LEDs and two aiming lasers shine forward out of a ring-shaped channel in the nose of a pipe camera. We need the clear cover that shuts it; 150 a year.

The channel's walls are plain cylinders of 38.5 and 57.2 mm. At the mouth each has a 15 degree lead-in, 1.1 mm long. From the ledge on which the cover rests, the mouth is 3 mm up. The ledge is narrow: only inside 40.8 mm and outside 55.4 mm is there metal to stand on. The LED board lies 2.4 mm below it. A steel mask closes over the cover 3.2 mm above the ledge and keeps it from coming out. Inside 43.4 mm the flange of a plastic shade lies under the mask, 3.1 mm above the ledge.

The cover has to seal on both walls, against gas at 1.5 bar from within and 10 m of water from outside. It gets wiped clean of sewage.

Gas pushes the cover out with 0.15 MPa on 1405 mm², or 210 N, and the mask takes that. Without gas, water pushes it in with 140 N, onto a mere 0.2 mm of ledge at the inner rim. Neither load is hard on a ring 3 mm thick, so the seals decide its shape.

There is no room for a flat gasket on so narrow a ledge. I seal on the walls instead, with a 1 mm O-ring on each. The ring's upper half is wide, from 38.8 to 56.9 mm, and its lower half is set back to 40 and 55.7. That leaves a space of 0.75 mm to each wall, which squeezes the cords by a quarter. The two overhanging flanges push the O-rings past the lead-ins and hold them against the gas.

Clear acrylic lets the light through and turns well. At 150 a year a mould wouldn't pay, so it is turned. Tool marks would blur the lasers, so both flat faces are then polished.

CAD program (OpenSCAD, mm):

```openscad
// LED cover. Z points out of the channel's mouth; the ledge is at Z = 30.5 and the mouth at 33.5.

$fn = 192;

BARREL_NOSE = 33.5;
COVER_Z = 30.5;
LED_LEDGE = [19.25, 28.6];
COVER_STEP = COVER_Z + 1.5;
COVER_GAP = 0.75;
edge = 0.2;

r_in = LED_LEDGE[0] + COVER_GAP;
r_out = LED_LEDGE[1] - COVER_GAP;
lip_in = LED_LEDGE[0] + 0.15;
lip_out = LED_LEDGE[1] - 0.15;

// A turned profile [r, z], listed anticlockwise, with a lead-in chamfer on each square outside corner.
LED_COVER = [
    [r_out - edge, COVER_Z],
    [r_out, COVER_Z + edge],
    [r_out, COVER_STEP],
    [lip_out - edge, COVER_STEP],
    [lip_out, COVER_STEP + edge],
    [lip_out, BARREL_NOSE - edge],
    [lip_out - edge, BARREL_NOSE],
    [lip_in + edge, BARREL_NOSE],
    [lip_in, BARREL_NOSE - edge],
    [lip_in, COVER_STEP + edge],
    [lip_in + edge, COVER_STEP],
    [r_in, COVER_STEP],
    [r_in, COVER_Z + edge],
    [r_in + edge, COVER_Z]
];

rotate_extrude()
    polygon(LED_COVER);
```
